We need the inner support for the pin at the rear eye of a mower's lift actuator, 2,000 a year. Take the pin's axis as datum. The pin is 10 mm thick, and its 40 mm shoulder starts at the outer face of a 4 mm side plate, which carries its other end. A steel frame tube, 60 mm high, runs fore and aft with its top 30 mm below the axis and its inner face 34 mm inboard of the plate's outer face. The 19 mm wide eye ends 0.5 mm short of that inner face's plane. The actuator's gear case starts 17 mm ahead of the axis, reaches 20 mm below it and overhangs the tube's inner face. The actuator pushes forward or pulls with 1,500 N, nearly level, of which 943 N reaches this support. It lives outdoors.

The pin needs a second support inboard of the eye, or it would hang from a 4 mm plate alone. A flat lug, laser-cut from S235 and welded to the tube's inner face, does that. It is 6 mm thick because the pin's 40 mm shoulder leaves exactly 6 mm past the tube's face.

The foot overlaps the tube by 20 mm for the weld. It reaches 26 mm behind the axis but only 10 mm ahead, since the gear case leaves little room in front: the lug's front edge stays about 5 mm clear of it. Where the lug leaves the tube it is about 32 mm wide, so 943 N at 30 mm gives 28 N m and 27 MPa. The 10.3 mm hole leaves room for paint around the pin, and the top is rounded at 11 mm.

The part in FreeCAD (millimetres):

```python
"""Actuator lug. Origin on the pin's axis, x forward, y up. RAIL_Z (the tube's middle) and the second number of ACTUATOR_PIN are heights above the floor."""

import FreeCAD as App
import Part
from FreeCAD import Vector

RAIL_Z = 320
LUG_T = 6
PIN_D = 10
ACTUATOR_PIN = (156, 380)


def upright_edges(shape, y):
    """The edges along z that stand at height y."""
    return [e for e in shape.Edges if e.BoundBox.ZLength > LUG_T / 2 and abs(e.CenterOfMass.y - y) < 1e-4]


foot = RAIL_Z - ACTUATOR_PIN[1] + 10
corners = [Vector(-26, foot, 0), Vector(10, foot, 0), Vector(12, 12, 0), Vector(-13, 12, 0)]
lug = Part.Face(Part.makePolygon(corners + corners[:1])).extrude(Vector(0, 0, LUG_T))
lug = lug.makeFillet(3, upright_edges(lug, foot))
lug = lug.makeFillet(11, upright_edges(lug, 12))
lug = lug.cut(Part.makeCylinder(PIN_D / 2 + 0.15, LUG_T + 2, Vector(0, 0, -1)))

result = lug
Part.show(result)
```
